Steering on a radio-controlled camera vehicle starts at a large servo. We need the lever between its output and a drag link, 300 a year.

- Servo output: 15-tooth spline, 8 mm over the teeth and 7.2 at the roots, standing 8 mm out of the case. An M4 screw with a 9 mm washer goes into its end. At mid-swing the ball stands square off the case's side, and one tooth of the output points at it.
- Link ball: 26 mm from the output's axis, 12 mm high, on the side toward the servo, held by an M4 screw.
- The servo's case reaches 15 mm from the axis toward the ball; the ball's end piece is 13 mm across.
- Torque up to 5.4 N m, reversing; swing 25° each way.
- No play at the spline, since it shows as wander in the steering.

At 26 mm, 5.4 N m becomes 208 N at the ball. A straight flat lever carries that, so I laser-cut it from 6 mm 6061-T6, drill and tap the ball's hole, and broach the spline. Broaching gives the close flanks that a laser edge can't.

The spline is cut 0.01 mm tight all round, so the horn presses on without play. Six millimetres of the 8 mm spline are used, which leaves 2 mm between horn and case. Tooth pressure is 5,400 / 3.8 / (15 × 6 × 0.4) = 39 MPa.

The lever is 16 mm wide at the spline, with about 4 mm of metal beside the teeth, and tapers to about 11 mm at the ball, where the bending ends. Across the spline the stress is about 23 MPa. At full swing the ball's end piece still clears the case by 26 × cos 25° − 6.5 − 15 = 2 mm.

CAD program (OpenSCAD, mm):

```openscad
// Servo horn.

$fn = 96;

CRANK_T = 6;
HORN_L = 26;
SPLINE_D = 8;
SPLINE_ROOT = 7.2;
SPLINE_TEETH = 15;
SPLINE_PRESS = 0.01;
TAP_D = 4;

// The outline tapers from the hub end to the tip
HUB_X = -9;
HUB_HALF = 9;  // half width at the hub end, before rounding
HUB_R = 8;
TIP_X = HORN_L + 6;
TIP_HALF = 5;  // half width at the tip, before rounding
TIP_R = 4;

eps = 0.01;

function polar(radius, angle) = [radius * cos(angle), radius * sin(angle)];

function spline_points(play = 0) =
    let (step = 360 / SPLINE_TEETH)
    [
        for (k = [0 : SPLINE_TEETH - 1])
            for (p = [[SPLINE_D, -0.1], [SPLINE_D, 0.1], [SPLINE_ROOT, 0.4], [SPLINE_ROOT, 0.6]])
                polar(p[0] / 2 + play, step * (k + p[1]))
    ];

// A pair of corner circles, tangent to the tapered sides
module corners(x, r) {
    slope = (HUB_HALF - TIP_HALF) / (TIP_X - HUB_X);
    y = HUB_HALF - slope * (x - HUB_X) - r * sqrt(1 + slope * slope);
    for (side = [-1, 1])
        translate([x, side * y])
            circle(r);
}

module horn_outline() {
    hull() {
        corners(HUB_X + HUB_R, HUB_R);
        corners(TIP_X - TIP_R, TIP_R);
    }
}

module horn() {
    difference() {
        linear_extrude(CRANK_T)
            difference() {
                horn_outline();
                polygon(spline_points(-SPLINE_PRESS));
            }
        translate([HORN_L, 0, -eps])
            cylinder(d = TAP_D, h = CRANK_T + 2 * eps);
    }
}

horn();
```
